This cover closes a servo's gear room, holds the upper ends of its shafts and carries the whole servo by its lugs. From the middle of the 40.5 × 20 mm seam, the output axis is at x = -10 mm, with a shielded 10 × 3 mm ball bearing starting 10.4 mm up, through which the 6 mm output shaft leaves the cover; gear pins at x = 0.8 and 9.8 mm, up to 11.7 mm high, sit in bushes of 6 and 4.5 mm diameter, both 1.3 mm long and starting 10.2 mm up. The gears reach 8.5 mm from the output axis up to 7.5 mm high, and 10.05 mm high elsewhere. At stall the bearing presses sideways with up to 130 N and the bushes with 115 and 45 N. The mount has four 4.5 mm grommet holes at 49.5 × 10 mm, open to the ends. Four 2 mm tapping screws rise 5.6 mm past the seam at x = ±17.7, y = ±7.4 mm. A rim on the case below, 1 mm high, enters the mouth of the hollow with 0.05 mm play all round and locates the cover. A 10.6 × 13.6 mm label lies on top, centred at x = 5.6 mm. Dust must stay out. Yearly need: 30,000.

Polycarbonate is tough enough for lugs that get knocked, and one moulding keeps all three upper seats in fixed positions. The mould is a plain two-plate one: the parting runs along the seam and steps up to the lugs' undersides, and hood, lugs and hollow have draft.

The hollow follows the outside about 1.2 mm in, so most of the wall is even. The corners stay solid round the screws: over the pilots at x = 17.7 mm they are about 3 mm thick, and the slope above may show sink marks; pilots 8 mm deep at that end would cut this to under 1.5 mm. Round the bearing and bushes the roof is left solid down to their seats. The bearing's seat is 9.96 mm, a light press, and ends at a lip with a 9 mm mouth that keeps the bearing from leaving upward.

The lugs are 2.6 mm thick. Each has a 1.3 mm gusset along both sides and a 0.9 mm rib in the middle, which carry the load into the end wall without a thick section that would sink. Blind 1.75 mm pilots, 6.3 mm deep, take the screws' threads directly. Three shallow grooves cross each shoulder.

CAD program (CadQuery, mm):

```python
"""Gear cover. Origin: the middle of its seam face."""

import math
import cadquery as cq

LENGTH, WIDTH, CORNER, WALL = 40.5, 20, 1.5, 1.2
SEAM_BREAK = 0.15
DRAFT = 0.6
SLIP = 0.05
LEAD_IN = 0.3
BREAK = 0.1
COVE = 0.3
SCREW_X = 17.7
SCREW_Y = 7.4
SCREW_PILOT = 1.75
SCREW_BOSS = 4.2
PILOT_TOP = 6.3
OVER_LUGS, LUG_UNDER, LUG_TOP, LUG_CORNER, LUG_COVE = 54.5, 3, 5.6, 1.2, 0.5
MOUNT_X, MOUNT_Y, MOUNT_D, MOUNT_SLOT = 49.5, 10, 4.5, 2.7  # standard servo mounting pattern
SHELF, SHOULDER, FIELD, BOSS_TOP = 7.4, 11, 12.5, 14
HOOD_R, HOOD_COVE, EDGE_ROUND = 10.4, 0.8, 0.45
SLOPE_START, SLOPE_END, SLOPE_LOW = 13.8, 19.4, 8.9
GUSSET_WIDE, GUSSET_TOE, SHELF_END = 1.3, 22.6, -19.9
RIB_TOE, RIB_WIDE, RIB_DRAFT, RIB_HIGH = 26, 0.9, 12, {1: 7.9, -1: 7.2}
FIELD_FOOT, FIELD_END, FIELD_CORNER, FIELD_LEAN = 8.8, 13.6, 2.2, 46
BOSS_D, BOSS_MOUTH, BOSS_ROUND, BOSS_LEAN, BOSS_COVE = 13.2, 9, 1, 7, 0.45
GROOVE_X, GROOVE_PITCH, GROOVE_WIDE, GROOVE_DEEP, GROOVE_FOOT, GROOVE_Y = -3.3, 2.4, 1.45, 0.4, 6.9, 5
MOTOR_PINION, FIRST_WHEEL = (0.3, 12, 0.35, 0.02), (0.3, 48, -0.35, 0.07)
THIRD_PINION, OUTPUT_WHEEL = (0.4, 13, 0.3, 0.03), (0.4, 41, -0.3, 0.01)
OUTPUT_X = -10
CENTRE_X = OUTPUT_X + OUTPUT_WHEEL[0] * (OUTPUT_WHEEL[1] + THIRD_PINION[1]) / 2
MOTOR_X = CENTRE_X + FIRST_WHEEL[0] * (FIRST_WHEEL[1] + MOTOR_PINION[1]) / 2
BUSH_Z, BUSH_GRIP, BUSH_WALL = 10.2, 0.02, 1.1  # the bushes' straight knurl is drawn plain
PIN_BUSH = (4.5, 1.3)
CENTRE_BUSH = (6, 1.3)
PIN_POCKET_D, PIN_POCKET_TOP = 1.7, 11.9  # the centre pin passes right through its bush
BEARING_D = 10
SHIELDED_WIDE = 3  # MR106ZZ, whose shield closes the boss's mouth
UPPER_BEARING_Z = 10.4
BEARING_GRIP = 0.04
COVER_BUSHES = [(CENTRE_X, CENTRE_BUSH), (MOTOR_X, PIN_BUSH)]
SCREWS = [(i * SCREW_X, j * SCREW_Y) for i in (-1, 1) for j in (-1, 1)]


def tan(degrees):
    return math.tan(math.radians(degrees))


def level(z, x=0, y=0):
    return cq.Workplane("XY", origin=(x, y, z))


def rounded(length, width, corner):
    """A rectangle with rounded corners."""
    return cq.Sketch().rect(length, width).vertices().fillet(corner).reset()


def outline(*points):
    return cq.Sketch().face(cq.Wire.makePolygon([cq.Vector(x, y, 0) for x, y in points], close=True))


def between(low, high):
    """Selects the corners of a sketch that lie in a range of X."""
    return cq.selectors.BoxSelector((low, -100, -1), (high, 100, 1))


def across(side):
    """A side view, extruded right across the cover."""
    return cq.Workplane("XZ", origin=(0, WIDTH, 0)).placeSketch(side).extrude(2 * WIDTH)


def led_in_hole(d, deep, angle=0, lead=LEAD_IN):
    """A hole that rises from its mouth, with a lead-in chamfer."""
    return (
        cq.Workplane("XZ")
        .polyline([(0, 0), (d / 2 + lead, 0), (d / 2, lead), (d / 2 - (deep - lead) * tan(angle), deep), (0, deep)])
        .close()
        .revolve(360, (0, 0, 0), (0, 1, 0))
    )


def case_plan(z, inset=0):
    """The case's outline at a height, set in all round."""
    return level(z).placeSketch(rounded(LENGTH - 2 * inset, WIDTH - 2 * inset, CORNER - inset))


def round_ended(z, radius, end, corner):
    """An outline that is round about the output shaft, and square at the motor end."""
    return (
        level(z)
        .moveTo(OUTPUT_X, -radius)
        .lineTo(end - corner, -radius)
        .tangentArcPoint((corner, corner))
        .lineTo(end, radius - corner)
        .tangentArcPoint((-corner, corner))
        .lineTo(OUTPUT_X, radius)
        .threePointArc((OUTPUT_X - radius, 0), (OUTPUT_X, -radius))
        .close()
    )


def cover_envelope():
    """The drafted sides that hood, lugs and gussets share."""
    return level(LUG_UNDER).placeSketch(rounded(OVER_LUGS, WIDTH, LUG_CORNER)).extrude(FIELD, taper=DRAFT)


def top_edges(part):
    """The edges between the faces that look up and the upright ones."""
    tops = part.faces().filter(lambda f: f.normalAt().z > 0.3).edges().vals()
    upright = part.faces().filter(lambda f: abs(f.normalAt().z) < 0.1)
    return upright.edges().filter(lambda e: any(e.isSame(t) for t in tops))


def cover_hood():
    """The hood over the gears: round at the output, sloping down to the lug at the motor end."""
    far, foot = OVER_LUGS, SHELF - COVE  # its round end is sunk into the shelf
    plan = (
        cq.Sketch()
        .push([((OVER_LUGS - LENGTH) / 4, 0)])
        .rect((OVER_LUGS + LENGTH) / 2, WIDTH)
        .reset()
        .face(round_ended(0, HOOD_R, far, CORNER).val(), mode="i")
        .vertices(">X")
        .fillet(LUG_CORNER)
        .reset()
        .vertices(between(-LENGTH, OUTPUT_X))
        .fillet(CORNER)
        .reset()
    )
    side = (
        outline((-far, foot), (OUTPUT_X, foot), (OUTPUT_X, 0), (far, 0), (far, LUG_TOP), (GUSSET_TOE, LUG_TOP),
                (SLOPE_END, SLOPE_LOW), (SLOPE_START, SHOULDER), (-far, SHOULDER))
        .vertices(between(0, GUSSET_TOE + 1))
        .fillet(2 * EDGE_ROUND)
        .reset()
    )
    hood = level(LUG_UNDER).placeSketch(plan).extrude(FIELD, taper=DRAFT).intersect(across(side))
    return top_edges(hood).fillet(EDGE_ROUND)


def cover_shelf():
    """The shelf round the hood at the output end, with its lug."""
    far = OVER_LUGS
    side = (
        outline((-far, 0), (OUTPUT_X, 0), (OUTPUT_X, SHELF), (SHELF_END, SHELF), (-GUSSET_TOE, LUG_TOP), (-far, LUG_TOP))
        .vertices(between(-GUSSET_TOE - 1, SHELF_END - 1))
        .fillet(2 * EDGE_ROUND)
        .reset()
    )
    shelf = across(side).intersect(cover_envelope())
    return top_edges(shelf).filter(lambda e: e.Center().x < SHELF_END).fillet(EDGE_ROUND)


def hood_cove():
    """The cove in which the hood's round end stands on the shelf."""
    rim = HOOD_R - BREAK + HOOD_COVE
    middle = SHELF + HOOD_COVE - SLIP / 2
    slant = HOOD_COVE * math.sqrt(0.5)
    bounds = level(0, SHELF_END + EDGE_ROUND).box(
        OUTPUT_X - SHELF_END - EDGE_ROUND, WIDTH - EDGE_ROUND, FIELD, centered=(False, True, False)
    )
    return (
        cq.Workplane("XZ", origin=(OUTPUT_X, 0, 0))
        .moveTo(0, SHELF - BREAK)
        .lineTo(rim, SHELF - BREAK)
        .lineTo(rim, middle - HOOD_COVE)
        .threePointArc((rim - slant, middle - slant), (rim - HOOD_COVE, middle))
        .lineTo(rim - HOOD_COVE, SHELF + HOOD_COVE)
        .lineTo(0, SHELF + HOOD_COVE)
        .close()
        .revolve(360, (0, 0, 0), (0, 1, 0))
        .intersect(bounds)
    )


def lug_coves():
    """The coves in which the lugs' undersides run into the end walls."""
    plate = level(LUG_UNDER + SLIP / 2).box(
        OVER_LUGS - 2 * LUG_CORNER, 2 * WIDTH, LUG_COVE, centered=(True, True, False)
    )
    return (
        case_plan(LUG_UNDER - 2 * LUG_COVE, SLIP / 2)
        .extrude(3 * LUG_COVE)
        .union(plate)
        .edges(cq.selectors.BoxSelector((-LENGTH / 2, -WIDTH / 2, LUG_UNDER), (LENGTH / 2, WIDTH / 2, LUG_UNDER + SLIP)))
        .fillet(LUG_COVE)
        .intersect(cq.Workplane().box(OVER_LUGS, WIDTH - 2 * BREAK, 2 * SHELF))
    )


def cover_field():
    """The bevelled field that carries the label and the output boss."""
    return (
        round_ended(SHOULDER, FIELD_FOOT, FIELD_END, FIELD_CORNER)
        .extrude(FIELD - SHOULDER, taper=FIELD_LEAN)
        .faces(">Z")
        .edges()
        .fillet(EDGE_ROUND)
    )


def shoulder_groove():
    """One groove: up the side, over the shoulder and a little way across the field."""
    side, field_edge = WIDTH / 2 - GROOVE_DEEP, FIELD_FOOT - (FIELD - SHOULDER) * tan(FIELD_LEAN)
    knee, outside = SHOULDER - 2 * GROOVE_DEEP, WIDTH / 2 + GROOVE_WIDE
    section = (
        cq.Workplane("YZ", origin=(-GROOVE_WIDE, 0, 0))
        .polyline([(0, FIELD - GROOVE_DEEP), (field_edge - GROOVE_DEEP / 2, FIELD - GROOVE_DEEP),
                   (side - (knee - GROOVE_FOOT) * tan(DRAFT), knee), (side, GROOVE_FOOT), (outside, GROOVE_FOOT),
                   (outside, BOSS_TOP), (0, BOSS_TOP)])
        .close()
        .extrude(2 * GROOVE_WIDE)
    )
    return (
        level(GROOVE_FOOT, 0, outside)
        .slot2D(2 * (outside - GROOVE_Y), GROOVE_WIDE, 90)
        .extrude(BOSS_TOP - GROOVE_FOOT, taper=-DRAFT)
        .intersect(section)
        .faces("<Z")
        .edges("|Y")
        .fillet(0.45 * GROOVE_WIDE)
    )


def lug_rib(end):
    """The rib that runs from an end wall down to the middle of its lug."""
    start, deep = LENGTH / 2 - WALL / 4, RIB_HIGH[end] - LUG_TOP + BREAK
    run = cq.Vector(end * (RIB_TOE - start), 0, -deep)
    x, top, foot = end * start, RIB_HIGH[end], RIB_HIGH[end] - deep
    half_top, half_foot = RIB_WIDE / 2, RIB_WIDE / 2 + deep * tan(RIB_DRAFT)
    corners = [(x, -half_foot, foot), (x, half_foot, foot), (x, half_top, top), (x, -half_top, top)]
    section = cq.Face.makeFromWires(cq.Wire.makePolygon([cq.Vector(*p) for p in corners], close=True))
    section = section.fillet2D(RIB_WIDE / 3, [v for v in section.Vertices() if v.Z > top - deep / 2])
    return cq.Workplane(obj=cq.Solid.extrudeLinear(section, run))


def gear_room():
    """The hollow of the gear cover, which follows its outside a wall's thickness in."""
    eaves, roof = SHOULDER - WALL, FIELD - WALL
    # The mouth is fully round about the output wheel, and between two screw bosses at the motor end
    room = round_ended(0, WIDTH / 2 - WALL + SLIP, LENGTH / 2 - WALL, CORNER - WALL).extrude(eaves, taper=DRAFT)
    for side in (-1, 1):
        room = room.cut(
            level(0, SCREW_X + SCREW_BOSS / 2, side * (SCREW_Y + SCREW_BOSS / 2))
            .placeSketch(rounded(2 * SCREW_BOSS, 2 * SCREW_BOSS, SCREW_BOSS / 2))
            .extrude(eaves, taper=-DRAFT)
        )
    room = room.union(
        round_ended(eaves, FIELD_FOOT - WALL / 2, FIELD_END - WALL / 4, FIELD_CORNER)
        .extrude(roof - eaves, taper=FIELD_LEAN)
    )
    room = room.cut(
        across(outline((SLOPE_START - WALL / 3, eaves), (SLOPE_END - WALL / 4, SLOPE_LOW - WALL), (SLOPE_END, FIELD)))
    )
    high = FIELD - UPPER_BEARING_Z
    room = room.cut(level(UPPER_BEARING_Z, OUTPUT_X).circle(BEARING_D / 2 + WALL).extrude(high))
    room = room.cut(
        level(UPPER_BEARING_Z, OUTPUT_X).box(CENTRE_X - OUTPUT_X, CENTRE_BUSH[0], high, centered=(False, True, False))
    )
    for x, (d, _) in COVER_BUSHES:
        room = room.cut(level(BUSH_Z + SLIP, x).circle(d / 2 + BUSH_WALL).extrude(FIELD - BUSH_Z))
    return room


cover = (
    case_plan(0)
    .extrude(LUG_UNDER)
    .faces("<Z")
    .edges()
    .chamfer(SEAM_BREAK)
    .union(cover_hood())
    .union(cover_shelf())
    .union(hood_cove())
    .union(lug_coves())
    .union(cover_field())
)

# Output boss, with a cove at its foot
foot = FIELD - SLIP / 2
foot_r, top_r = (BOSS_D / 2 - (z - SHOULDER) * tan(BOSS_LEAN) for z in (foot, BOSS_TOP))
boss = (
    outline((0, SHOULDER), (foot_r + BOSS_COVE, SHOULDER), (foot_r + BOSS_COVE, foot), (foot_r, foot), (top_r, BOSS_TOP), (0, BOSS_TOP))
    .vertices(cq.selectors.NearestToPointSelector((foot_r, foot, 0)))
    .fillet(BOSS_COVE)
    .reset()
    .vertices(cq.selectors.NearestToPointSelector((top_r, BOSS_TOP, 0)))
    .fillet(BOSS_ROUND)
    .reset()
)
cover = cover.union(
    cq.Workplane("XZ", origin=(OUTPUT_X, 0, 0)).placeSketch(boss).revolve(360, (0, 0, 0), (0, 1, 0))
)

# Lugs: a gusset is left at each side, a rib stands in the middle, and the holes open to the tips
for end in (-1, 1):
    bay = (
        level(LUG_TOP, end * (LENGTH + WIDTH) / 2)
        .placeSketch(rounded(WIDTH, WIDTH - 2 * GUSSET_WIDE, EDGE_ROUND))
        .extrude(SHOULDER - LUG_TOP, taper=-DRAFT)
        .faces("<Z")
        .edges()
        .fillet(COVE)
    )
    cover = cover.cut(bay).union(lug_rib(end))
holes = level(LUG_UNDER).rarray(MOUNT_X, MOUNT_Y, 2, 2).circle(MOUNT_D / 2).extrude(SHELF - LUG_UNDER, taper=-DRAFT)
slots = (
    level(LUG_UNDER)
    .rarray(OVER_LUGS, MOUNT_Y, 2, 2)
    .rect(OVER_LUGS - MOUNT_X, MOUNT_SLOT)
    .extrude(SHELF - LUG_UNDER, taper=-DRAFT)
)
cover = cover.cut(holes).cut(slots)

# Three grooves over each shoulder
groove = shoulder_groove()
for i in (-1, 0, 1):
    one = groove.translate((GROOVE_X + i * GROOVE_PITCH, 0, 0))
    cover = cover.cut(one).cut(one.mirror("XZ"))

# Inside: room, seats of bearing and bushes, pilots of the screws
cover = cover.cut(gear_room())
seat, lip = (BEARING_D - BEARING_GRIP) / 2, UPPER_BEARING_Z + SHIELDED_WIDE
bore = (
    cq.Workplane("XZ", origin=(OUTPUT_X, 0, 0))
    .polyline([(0, UPPER_BEARING_Z), (seat + LEAD_IN, UPPER_BEARING_Z), (seat, UPPER_BEARING_Z + LEAD_IN), (seat, lip),
               (BOSS_MOUTH / 2, lip), (BOSS_MOUTH / 2, BOSS_TOP), (0, BOSS_TOP)])
    .close()
    .revolve(360, (0, 0, 0), (0, 1, 0))
)
cover = cover.cut(bore).faces(">Z").edges(cq.selectors.RadiusNthSelector(0)).fillet(COVE)
for x, (d, long) in COVER_BUSHES:
    cover = cover.cut(led_in_hole(d - BUSH_GRIP, long - SLIP, lead=BREAK).translate((x, 0, BUSH_Z + SLIP)))
cover = cover.cut(level(BUSH_Z, CENTRE_X).circle(PIN_POCKET_D / 2).extrude(PIN_POCKET_TOP - BUSH_Z))
pilot = led_in_hole(SCREW_PILOT, PILOT_TOP, DRAFT)
for x, y in SCREWS:
    cover = cover.cut(pilot.translate((x, y, 0)))

result = cover
```
